Please design the overload post for a robot's force sensor; each sensor has four, so 1,600 a year. The post is fixed in one plate and must catch the other after 0.2 mm of travel either way along its axis.

Heights are from the caught plate's far face. That plate is 4.5 mm thick and has a 6.5 mm hole; on the near side an 8 mm spot is ground 0.4 mm deep round it. The holding plate spans 28.5 to 33 mm and has an 8 mm hole. Behind it, the tool flange has a pocket 11.5 mm across and 1.62 mm deep.

An M3 screw with a 9 mm washer closes the far end after the post has passed through. The posts stand on a 77 mm circle, and the wrist can apply 39 N m of tilt, which puts 39 / 0.077 = 506 N on one post. Gaps must hold to 0.02 mm. It is dry inside.

Two faces set the gaps, so both are turned in one chucking with the face under the head that locates them. The post is 42CrMo4 bar, used as sold, with no hardening to move those faces.

A 6 mm neck passes the 6.5 mm hole with 0.25 mm all round. It is 4.5 mm long: 4.1 mm of plate left under the spot, plus two gaps of 0.2 mm. The 7.4 mm shoulder catches the plate one way, and the washer on the tip the other way. With its M3 thread the neck keeps 21 mm² of steel, so 506 N gives 24 MPa.

The shank is 8.02 mm for a press fit, with a 1 mm taper to lead it in. An 11 mm head stops it against the holding plate's outer face. The head is 1.5 mm high and leaves 0.12 mm in the flange's pocket, so the flange still seats on the plate.

The model, in build123d:

```python
"""Stop post. z = 0 at its tip, 0.2 mm beyond the caught plate's far face, and the head toward +z.
SENSOR_AT is the height of that far face in the robot's head, and LOWER_PLATE_AT that of the holding plate."""

from build123d import *

TIGHT = 0.02
SENSOR_AT = 77
SENSOR_PLATE = 4.5
LOOP_HEIGHT = 24
STOP = 8
STOP_NECK = 6
STOP_GAP = 0.2
STOP_BODY, STOP_HEAD, STOP_SPOT = 7.4, (11, 1.5), 0.4  # the spot for a post's shoulder is ground through its hole in the holding plate
STOP_SCREW = 3
STOP_THREAD = 9
PITCH = {2.5: 0.45, 3: 0.5, 4: 0.7, 5: 0.8, 6: 1}
TAP_DRILL = {2.5: 2.05, 3: 2.5, 4: 3.3, 5: 4.2, 6: 5}
DOWN = (Align.CENTER, Align.CENTER, Align.MAX)
FLIP = Rot(180, 0, 0)


def half_section(*corners):
    """The outline that is revolved about z. A corner is (diameter, z), with a chamfer as third number, or a radius if that is negative."""
    with BuildSketch() as section:
        with BuildLine():
            Polyline(*[(c[0] / 2, c[1]) for c in corners], close=True)
        make_face()
        for d, z, size in (c for c in corners if len(c) > 2):
            corner = section.vertices().sort_by_distance((d / 2, z))[0]
            chamfer(corner, size) if size > 0 else fillet(corner, -size)
    return Plane.XZ * section.sketch


def drill(places, d, depth):
    with Locations(*places):
        Cylinder(d / 2, depth, align=DOWN, mode=Mode.SUBTRACT)


def tap(places, d, depth):
    """A blind thread, drilled three pitches deeper."""
    drill(places, d, depth)
    drill(places, TAP_DRILL[d], depth + 3 * PITCH[d])


LOWER_PLATE_AT = SENSOR_AT + SENSOR_PLATE + LOOP_HEIGHT
FLANGE_FLOOR = LOWER_PLATE_AT + SENSOR_PLATE
STOP_AT = SENSOR_AT - STOP_GAP


def stop_section():
    """Its head seats on the holding plate's outer face; tip, shoulder and the face under the head, which set the gaps, are turned in one chucking."""
    neck, seat, under, (head, high) = SENSOR_PLATE - STOP_SPOT + 2 * STOP_GAP, LOWER_PLATE_AT - STOP_AT, FLANGE_FLOOR - STOP_AT, STOP_HEAD
    return half_section((0, 0), (STOP_NECK, 0, 0.2), (STOP_NECK, neck), (STOP_BODY, neck), (STOP_BODY, seat - 1), (STOP + TIGHT, seat), (STOP + TIGHT, under),
                        (head, under), (head, under + high), (0, under + high))


with BuildPart() as post:
    revolve(stop_section(), Axis.Z)
    tap([FLIP], STOP_SCREW, STOP_THREAD)

result = post.part
```
